Ring round the power button of a window cleaning robot: it frames the button, guides it and keeps it from falling out.

- Datum: top face of the button's circuit board, on the button's axis.
- Deck: 2 mm thick, underside at 6.9 mm, sloping by 5.9 degrees along the robot, with a round opening of 16.6 mm.
- Button: 11.6 mm across, with a flange of 13.4 mm at its foot. At rest the flange's top is at 5.8 mm. The button moves 0.3 mm down when pressed, and should be free to lift 0.3 mm, so that the switch is never held down.
- The board is screwed to the deck from inside, last of all. Its screw bosses leave a space 22 mm across.
- Finger pressure only; damp cloths outside.
- 60,000 pieces a year.

Board and deck close on each other, so I let them trap the ring. Its foot is 18.6 mm across, wider than the opening, and reaches from the board to the deck's underside. The foot's top follows the deck's slope, so it bears all round. The ring has to go in turned the right way.

The upper part is about 16.3 mm across and stands 0.5 mm above the deck, parallel to it.

Inside are two bores. The lower one, 14 mm, gives the button's flange room. At 6.1 mm above the board it steps in to 12 mm. That step is the button's upper stop and leaves the 0.3 mm of lift asked for. The 12 mm bore guides the button with about 0.45 mm of play, enough not to bind with a tilted push.

ABS, moulded, with walls a little over 2 mm, and up to 3.2 mm at the step. On the deck's low side the foot ends level with the step, and the wall necks to about 1.25 mm there. Even 50 N on a quarter of the ring presses that neck with under 4 MPa, a tenth of what ABS bears. Both bores narrow upward, so one core forms them from below and no slide is needed.

CAD program (CadQuery, mm):

```python
"""Bezel. The button's axis is z; the top face of its board lies at z = KEY_TOP, not at 0. The deck falls toward +x."""

import math
import cadquery as cq

WALL = 2
RIB_DRAFT = 0.6
DISC_X = 75  # the deck's arch is drawn to twice this on each side of its crown
PAD_R = 72.5
CROWN_Z = 75.3
ARCH_R = 820
BUTTON_X = 84.7
BEZEL_D = 16.4
BUTTON_D = 11.6
BUTTON_FLANGE = 13.4
BUTTON_STOP_Z = 68.1
KEY_TOP = 62


def deck_z(x):
    return CROWN_Z - ARCH_R + math.sqrt(ARCH_R**2 - x**2)


def lean(height, angle):
    return abs(height) * math.tan(math.radians(angle))


def post(d, z0, z1, angle=RIB_DRAFT):
    """A round post or core pin, d across at z0, narrowing toward z1; a negative angle widens it."""
    return (
        cq.Workplane("XZ")
        .polyline([(0, z0), (d / 2, z0), (d / 2 - lean(z1 - z0, angle), z1), (0, z1)])
        .close()
        .revolve(360, (0, 0, 0), (0, 1, 0))
    )


def under_deck(depth):
    """All that lies at least so deep under the arched deck."""
    reach = 2 * DISC_X
    return (
        cq.Workplane("XZ")
        .moveTo(-reach, deck_z(-reach) - depth)
        .threePointArc((0, deck_z(0) - depth), (reach, deck_z(reach) - depth))
        .lineTo(reach, 0)
        .lineTo(-reach, 0)
        .close()
        .extrude(PAD_R + 5, both=True)
    )


def below(solid, depth):
    return solid.intersect(under_deck(depth).translate((-BUTTON_X, 0, 0)))


bezel = (
    below(post(BEZEL_D + 0.1, KEY_TOP, CROWN_Z), -0.5)
    .union(below(post(BEZEL_D + 2.2, KEY_TOP, CROWN_Z), WALL))
    .cut(post(BUTTON_FLANGE + 0.6, KEY_TOP, BUTTON_STOP_Z))
    .cut(post(BUTTON_D + 0.45, BUTTON_STOP_Z, CROWN_Z))
)

result = bezel
```
